- Rear panel of a hired robot's base; every plug from the control cabinet and welding set goes in here. Plugged and pulled at each move, often roughly.
- Datum: panel centre, across and up.
- Base casting: six M5 at (±87, −84, 0 and 84). Opening 160 × 162; end face 189 wide at its top, 187 high.
- Motor connector: body 85 × 32, flange 113 × 43, four M4 on 103 × 32.
- Encoder connector: body 65 × 32, flange 93 × 43, four M4 on 83 × 32.
- Each connector's locking lever reaches 35 below its centre.
- Welding socket: body Ø27, flange Ø50, two M4 on Ø40.
- Grease nipple: M12, with a nut behind.
- Inside: circuit board on four M3 spacers, 72 × 36 apart.
- Places of the fittings are free. 300 needed yearly, indoors.

This is a flat panel full of openings, so it is laser-cut from 4.76 mm S235 sheet, 188 × 184 mm, just inside the casting's end face. That thickness gives the M4 threads more than one diameter of depth, so the connectors need no nuts behind and come off from outside. The threads are tapped after cutting and masked from the powder coat.

The levers set the layout. The two long connectors stand 64 mm apart in height: the upper lever ends 35 mm below its centre, and the lower flange begins 21.5 mm above its own, which leaves 7.5 mm. The round welding socket fits beside the shorter connector, with the grease nipple above it. The board's four threads lie above the motor connector, so the board hangs behind the panel and comes out with it.

Connector cut-outs are 1 mm or more larger than the bodies, since the screws locate them.

CAD program (build123d, mm):

```python
"""Connector plate."""

from math import acos, atan2, cos, degrees, hypot, radians, sin
from typing import NamedTuple
from build123d import *

LEAD_IN, SPOT_FACE = 0.5, 2
SLOT_PLAY, SLOT_ROOM = 0.02, 1  # of a dowel between the flanks of its slot, and toward each end
PITCH = {3: 0.5, 4: 0.7, 5: 0.8, 6: 1, 8: 1.25, 10: 1.5, 12: 1.75, 16: 2, 20: 2.5, 32: 1.5}
TAP_DRILL = {3: 2.5, 4: 3.3, 5: 4.2, 6: 5, 8: 6.8, 10: 8.5, 12: 10.2, 16: 14, 20: 17.5, 32: 30.5}
CLEAR = {3: 3.4, 4: 4.5, 5: 5.5, 6: 6.6, 8: 9, 10: 11, 12: 13.5, 16: 17.5}
PLATE_5 = 4.76


def top(z, x=0, y=0):
    return Plane((x, y, z), (1, 0, 0), (0, 0, 1))


def under(z, x=0, y=0):
    return Plane((x, y, z), (1, 0, 0), (0, 0, -1))


def near(y, x=0, z=0):
    return Plane((x, y, z), (1, 0, 0), (0, -1, 0))


def rear(x, y=0, z=0):
    return Plane((x, y, z), (0, 1, 0), (1, 0, 0))


def polar(r, angle, x=0, y=0):
    return x + r * cos(radians(angle)), y + r * sin(radians(angle))


def ring(pcd, count, start=0):
    return [polar(pcd / 2, start + 360 * k / count) for k in range(count)]


def grid(us, vs):
    return [(u, v) for u in us for v in vs]


def corners(points):
    """The circles of an outline, from its corners (x, y, radius), anticlockwise."""
    circles = []
    for a, (x, y, r), b in zip(points[-1:] + points, points, points[1:] + points[:1]):
        come, go = Vector(x - a[0], y - a[1]).normalized(), Vector(b[0] - x, b[1] - y).normalized()
        turn = come.cross(go).Z
        centre = Vector(x, y) + (go - come) * (r / abs(turn))
        circles.append((centre.X, centre.Y, r if turn > 0 else -r))
    return circles


def oblong(x0, y0, x1, y1, r):
    return corners([(x0, y0, r), (x1, y0, r), (x1, y1, r), (x0, y1, r)])


def outline(circles):
    """Arcs and their tangents round circles (x, y, r), anticlockwise; a negative r is a hollow curve."""
    if len(circles) == 1:
        return Wire.make_circle(circles[0][2], top(0, *circles[0][:2]))
    pairs = list(zip(circles, circles[1:] + circles[:1]))
    normals = [degrees(atan2(b[1] - a[1], b[0] - a[0]) - acos((a[2] - b[2]) / hypot(b[0] - a[0], b[1] - a[1]))) for a, b in pairs]
    edges = []
    for ((x, y, r), (nx, ny, nr)), start, end in zip(pairs, normals[-1:] + normals, normals):
        sweep = (end - start) % 360 if r > 0 else -((start - end) % 360)
        edges.append(Edge.make_three_point_arc(*(polar(r, start + sweep * k, x, y) for k in (0, 0.5, 1))))
        edges.append(Edge.make_line(polar(r, end, x, y), polar(nr, end, nx, ny)))
    return Wire(edges)


def sketch(circles):
    face = Face(outline(circles))
    return face if face.normal_at().Z > 0 else -face


def disc(d):
    return sketch([(0, 0, d / 2)])


def half_section(profile):
    """The sketch of a body of revolution about z, from corners (diameter, height), or (diameter, height, radius)."""
    face = Face(Wire.make_polygon([(p[0] / 2, 0, p[1]) for p in profile]))
    for d, h, r in (p for p in profile if len(p) == 3):
        face = face.fillet_2d(r, [face.vertices().sort_by_distance((d / 2, 0, h))[0]])
    return face


def prism(circles, at, start, end):
    return Solid.extrude(at.offset(start) * sketch(circles), at.z_dir * (end - start))


def turned(profile, at=Plane.XY):
    return at * Solid.revolve(half_section(profile), 360, Axis.Z)


def spotted(at, spots):
    return [Plane(at.from_local_coords((u, v, 0)), at.x_dir, at.z_dir) for u, v in spots]


class Holes(NamedTuple):
    """Like holes in the face at. kind: drill, flat (spot face), ream, tap (both blind), ream through or tap through; above: metal that may stand before the face;
    fine: the pitch of a fine thread."""
    at: Plane
    spots: list
    d: float
    depth: float
    kind: str = "drill"
    above: float = 0
    fine: float = 0

    @property
    def pitch(self):
        return self.fine or PITCH[self.d]

    @property
    def drill(self):
        if "tap" in self.kind:
            return self.d - self.fine if self.fine else TAP_DRILL[self.d]
        return round(self.d - 0.2 * ("ream" in self.kind), 1)

    @property
    def run_out(self):
        return 2 * self.pitch if "tap" in self.kind else 0.6

    def cutters(self):
        steps = [(self.d, self.above), (self.d, -self.depth)]
        if self.kind in ("tap", "ream"):
            steps += [(self.drill, -self.depth), (self.drill, -self.depth - self.run_out)]
        return [turned([(0, self.above), *steps, (0, steps[-1][1])], place) for place in spotted(self.at, self.spots)]


class Bore(NamedTuple):
    """A stepped bore in the face at: steps (diameter, depth); those named in fits are H7, with a lead-in."""
    at: Plane
    steps: list
    fits: tuple = ()

    def cutters(self):
        profile, start = [(0, 0)], 0
        for d, depth in self.steps:
            profile += [(d + 2 * LEAD_IN, -start), (d, -start - LEAD_IN)] if d in self.fits else [(d, -start)]
            profile.append((d, -depth))
            start = depth
        return [turned(profile + [(0, -start)], self.at)]


class Slot(NamedTuple):
    """A dowel's slot in the face at, pointing at the pilot on its origin: the pilot centres, the flanks clock."""
    at: Plane
    radius: float
    angle: float
    d: float
    depth: float

    @property
    def spots(self):
        return [polar(self.radius, self.angle)]

    @property
    def ends(self):
        return [(*polar(self.radius + side * SLOT_ROOM, self.angle), (self.d + SLOT_PLAY) / 2) for side in (-1, 1)]

    def cutters(self):
        return [prism(self.ends, self.at, -self.depth, 0)]


def machine(features):
    """Cuts bores, slots and holes from the part that is being built."""
    for feature in features.values():
        add(feature.cutters(), mode=Mode.SUBTRACT)


class Cycloid(NamedTuple):
    """The case's seat face at z = 0, the motor toward +z."""
    outside: float
    flange: float
    pilot: float
    back: float
    nose: float
    output: float
    face: float  # of the output, below the seat
    pcd: float
    screw: int
    bolt: int
    rows: tuple  # half distance and pitch of the two rows of output bolts
    hub: float  # of the input gear
    motor: float  # height of the motor's face
    dowel: int
    dowel_at: tuple  # radius and angle; it clocks the output, and the friction under the bolts carries the torque
    washer: tuple  # under the output bolts, on aluminium

    @property
    def spots(self):
        return ring(self.pcd, 16, 11.25)

    @property
    def bolts(self):
        return grid((-self.rows[0], self.rows[0]), (-self.rows[1], 0, self.rows[1]))

    @property
    def dowels(self):
        return [polar(*self.dowel_at)]


RV183 = Cycloid(183, 24, 160, 28, 40, 135, 48, 172, 6, 12, (40, 28), 32, 78, 10, (57, 0), (13, 24, 2.5))  # compact frame, size 60
PLUG = 20
PLUG_PITCH = 1.5
DOWEL_DEEP = 12
DOWEL_SPARE = 0.5
PAD_TOP = 27
ANCHORS = 320
BASE_PARTING = 18
DECK_UNDER = 277
BOX_END, BOX_HALF, BOX_TOP = 288, 96, 204
DRUM_FLOOR = 27
BOX_WALL = 12
EARTH_BOSS = near(-BOX_HALF - 10, 262, 123)
J1_SEAT = 234
J1_FACE = J1_SEAT - RV183.face
PEDESTAL_BORE = 132
PEDESTAL_TOP = J1_FACE + 6
PEDESTAL_ROOF = J1_FACE - 19
STOP_SEAT = top(140, 113)
STOP_SPOTS = [(0, -30), (0, 30)]
LOOP_RADIUS, LOOP_CLAMP_ANGLE, LOOP_STEP = 156, -79, 34
LOOP_CLAMP_SPOTS = grid((-27,), (-8, 8))
LOOP_CLAMPS = [Plane((*polar(LOOP_RADIUS * cos(radians(LOOP_STEP / 2)), LOOP_CLAMP_ANGLE), z), polar(1, LOOP_CLAMP_ANGLE), (0, 0, up))
               for z, up in ((DRUM_FLOOR, 1), (DECK_UNDER, -1))]
EARTH_PAD = top(BASE_PARTING + BOX_WALL + 4, 242, 56)  # in the box, under the hatch
GREASE_HOSE, GREASE_HOSE_AT, GREASE_NIPPLE = 10, rear(130, 0, 116), (-60, 30)
BOX_MIDDLE = (BASE_PARTING + BOX_TOP) / 2
BASE = {
    "pilot": Bore(top(PEDESTAL_TOP), [(RV183.output, PEDESTAL_TOP - J1_FACE)], (RV183.output,)),
    "carrier bolts": Holes(top(J1_FACE), RV183.bolts, CLEAR[RV183.bolt], 19),
    "bolt seats": Holes(under(PEDESTAL_ROOF), RV183.bolts, 22, SPOT_FACE, "flat"),
    "dowel slot": Slot(top(J1_FACE), *RV183.dowel_at, RV183.dowel, DOWEL_DEEP + DOWEL_SPARE),
    "stop post": Holes(STOP_SEAT, STOP_SPOTS, 16, 24, "tap"),
    "loop clamp": Holes(LOOP_CLAMPS[0], LOOP_CLAMP_SPOTS, 5, 8, "tap"),
    "grease fitting": Holes(under(PEDESTAL_ROOF), [(0, 0)], PLUG, 19, "tap through", fine=PLUG_PITCH),
    "grease hose": Holes(GREASE_HOSE_AT, [(0, 0)], GREASE_HOSE + 1, GREASE_HOSE_AT.origin.X - PEDESTAL_BORE / 2 + 1),
    "anchors": Holes(top(PAD_TOP), grid((-ANCHORS / 2, ANCHORS / 2), (-ANCHORS / 2, ANCHORS / 2)), 18, PAD_TOP),
    "dowels": Holes(top(PAD_TOP), grid((-138, 138), (-168, 168)), 10, PAD_TOP, "ream through"),
    "lid": Holes(top(BOX_TOP), grid((279,), (-78, 0, 78)) + grid((206,), (-78, 78)), 5, 8, "tap"),
    "plate": Holes(rear(BOX_END, 0, BOX_MIDDLE), grid((-87, 87), (-84, 0, 84)), 5, 10, "tap"),
    "earth": Holes(EARTH_BOSS, [(0, 0)], 6, 12, "tap"),
    "inner earth": Holes(EARTH_PAD, [(0, 0)], 5, 9, "tap"),
}


def pierced(face, d, spots):
    return face - [Pos(x, y) * disc(d) for x, y in spots]


MOTOR_SOCKET, ENCODER_SOCKET, WELD_SOCKET = (14, 8, 103), (34, -56, 83), (-56, -52)  # heavy-duty sizes 16B and 10B: place, hole distance
SOCKET_ROWS = (-16, 16)
BOARD_AT = (30, 53)
BOARD_SPOTS = grid((-36, 36), (-18, 18))


def shifted(spots, at):
    return [(u + at[0], v + at[1]) for u, v in spots]


def socket_spots(socket):
    return shifted(grid((-socket[2] / 2, socket[2] / 2), SOCKET_ROWS), socket)


CONNECTOR_PLATE = {
    "sockets": Holes(top(PLATE_5), socket_spots(MOTOR_SOCKET) + socket_spots(ENCODER_SOCKET) + shifted(ring(40, 2, 90), WELD_SOCKET), 4, PLATE_5, "tap through"),
    "standoffs": Holes(top(PLATE_5), shifted(BOARD_SPOTS, BOARD_AT), 3, PLATE_5, "tap through"),
}


def connector_plate_blank():
    face = pierced(sketch(oblong(2 - BOX_HALF, -92, BOX_HALF - 2, 92, 6)), CLEAR[5], BASE["plate"].spots)
    face = pierced(face, 12.3, [GREASE_NIPPLE])
    return pierced(face, 28, [WELD_SOCKET]) - [sketch(oblong(u - long / 2 + 8, v - 17, u + long / 2 - 8, v + 17, 3)) for u, v, long in (MOTOR_SOCKET, ENCODER_SOCKET)]


blank = connector_plate_blank()
thickness = PLATE_5
features = CONNECTOR_PLATE

with BuildPart() as plate:
    extrude(blank, thickness, dir=(0, 0, 1))
    machine(features)

result = plate.part
```
